Inner end of a drone's folding arm: 20,000 a year, eight per machine, outdoors in spray.

Datum: the upright hinge axis, x outward along the open arm.

- The fixed stub, 32.5 mm across, ends in a flat face at x = 21. Its slot leaves 12.6 mm above and below the arm's axis, and its root is at x = -8.85. A 5 mm coiled spring pin runs through it on the hinge axis. The slot is open toward the side to which the arm folds. On that side the stub's end is rounded to 20.7 mm about the hinge axis, and from the slot's root outward it reaches only 8.5 mm sideways from the arm's axis, so that your part can swing past. Only the half away from the fold keeps the flat face.
- The arm tube, 28 mm outside and 26 mm inside, starts at x = 30.5.
- A lock sleeve slides over the joint. Its inner cone, 30° to the axis, presses on your part from 32.5 mm across at x = 24.7 to 28.7 mm at x = 28. When locked it covers everything to x = 44.

The rotor lifts with 50 N at x = 386. Unlocked, the arm folds 98° and must stay where it is put. Motor leads about 6 mm thick and cooling air pass through the middle.

The part combines ears, a cone and a plug, so I mould it in PA6-GF30. The mould parts on a plane through the arm's axis, which lets the plug stay cylindrical without draft.

Two ears, 6.5 mm in radius, turn on the pin. They leave 14 mm between them for leads and air. Their eyes are cut to 4.97 mm, so the spring pin presses in them and brakes the folded arm. At 98° their flanks meet the slot's root and stop the fold.

When open, a flat face meets the stub and the 30° cone takes the sleeve's pull. The ears are then relieved of most of the bending.

The plug is 25.8 mm across and 45 mm long, with a wall that thins from almost 3 mm to about 2 mm at its end. It is bonded into the tube with a 0.1 mm glue line, and a 3 mm cross pin at x = 37 secures it. The locked sleeve covers that pin. There the moment is 50 N x 0.349 m = 17.5 N m, or about 20 MPa if the plug carried it alone.

The part in build123d (millimetres):

```python
"""Hinge end. Origin at the pivot. Its plug is bonded and pinned in the outer tube."""

import math
from build123d import *

def tan(degrees):
    return math.tan(math.radians(degrees))


CUT = Mode.SUBTRACT
DRAFT = 1  # mouldings
FIT_DRAFT = 0.6  # moulded sockets and spigots
GLUE = 0.05  # least bond line
OUTER_D = 28
OUTER_WALL = 1
PIVOT_X = 44
STUB_END = 65
STUB_D = 32.5
LOCK_CONE = 30
TUBE_X, HINGE_FLOOR = 74.5, 3.5
PLUG_D, PLUG_LEN, PLUG_WALL = OUTER_D - 2 * OUTER_WALL - 4 * GLUE, 45, 3  # the hinge end inside the tube
GATE_SINK = 0.7  # a flat on its collar keeps the gate's stub clear of the sleeve
CROSS_PIN_X, CROSS_PIN_D = 81, 3  # under the locked sleeve
EAR_R = 6.5
EAR_IN = 7
EAR_OUT = 12.5
PIN_D = 5
EAR_EYE = PIN_D - 0.03  # the spring pin presses in it, and brakes the arm with about 2 N m


def outline(points, plane=Plane.XZ):
    """A closed outline on a plane; a third number rounds that corner."""
    clockwise = sum(a[0] * b[1] - a[1] * b[0] for a, b in zip(points, points[1:] + points[:1])) < 0
    with BuildSketch(plane) as sketch:
        Polygon(*[p[:2] for p in (points[::-1] if clockwise else points)], align=None)
        for u, v, radius in (p for p in points if len(p) == 3):
            fillet(sketch.vertices().sort_by_distance((u, v, 0))[0], radius)
    return sketch.sketch


def across_x(half):
    """An outline that is symmetric about its first axis."""
    return half + [(p[0], -p[1], *p[2:]) for p in reversed(half)]


def lock_r(x):
    """Stub and hinge end form one slender cone, over which the sleeve slides."""
    return STUB_D / 2 + (STUB_END - x) * tan(FIT_DRAFT)


def seat_x(r):
    """Where the cone on which the sleeve seats has that radius."""
    return TUBE_X - (r - PLUG_D / 2) / tan(LOCK_CONE)


drilled = True

face, root, lean = STUB_END - PIVOT_X, TUBE_X - PIVOT_X, tan(FIT_DRAFT)
floor, end, collar, bore = face + HINGE_FLOOR, root + PLUG_LEN, lock_r(seat_x(STUB_D / 2)), PLUG_D / 2 - PLUG_WALL
with BuildPart() as piece:
    with BuildSketch():
        Circle(EAR_R)
        add(outline(across_x([(0, EAR_R), (face, EAR_R + face * lean)]), Plane.XY))
    extrude(amount=EAR_OUT + 1, both=True)
    ear = [(-EAR_R, EAR_IN + (face + EAR_R) * lean), (face, EAR_IN), (face, EAR_OUT + face * lean), (-EAR_R, EAR_OUT - EAR_R * lean)]
    extrude(outline(ear) + outline([(x, -z) for x, z in ear]), 2 * EAR_R, both=True, mode=Mode.INTERSECT)
    revolve(outline([(face, 0), (face, STUB_D / 2), (seat_x(collar) - PIVOT_X, collar), (root, PLUG_D / 2), (end - 1, PLUG_D / 2), (end, PLUG_D / 2 - 0.6),
                     (end, bore + (end - floor) * tan(DRAFT), 0.8), (floor, bore), (floor, 0)], Plane.XY), Axis.X)
    with BuildSketch(Plane.YZ.offset(face)):  # way for wires and air
        Circle(bore)
        Rectangle(PLUG_D, 2 * EAR_IN, mode=Mode.INTERSECT)
    extrude(amount=HINGE_FLOOR, mode=CUT)
    flat = STUB_D / 2 - GATE_SINK
    extrude(outline([(flat, 0), *across_x([(flat - 6 * tan(DRAFT), 6), (STUB_D, 6)])], Plane.YZ.offset(face)), root - face, mode=CUT)
    if drilled:
        Cylinder(EAR_EYE / 2, STUB_D, mode=CUT)
        with Locations((CROSS_PIN_X - PIVOT_X, 0)):
            Cylinder(CROSS_PIN_D / 2, STUB_D, mode=CUT)

result = piece.part
```
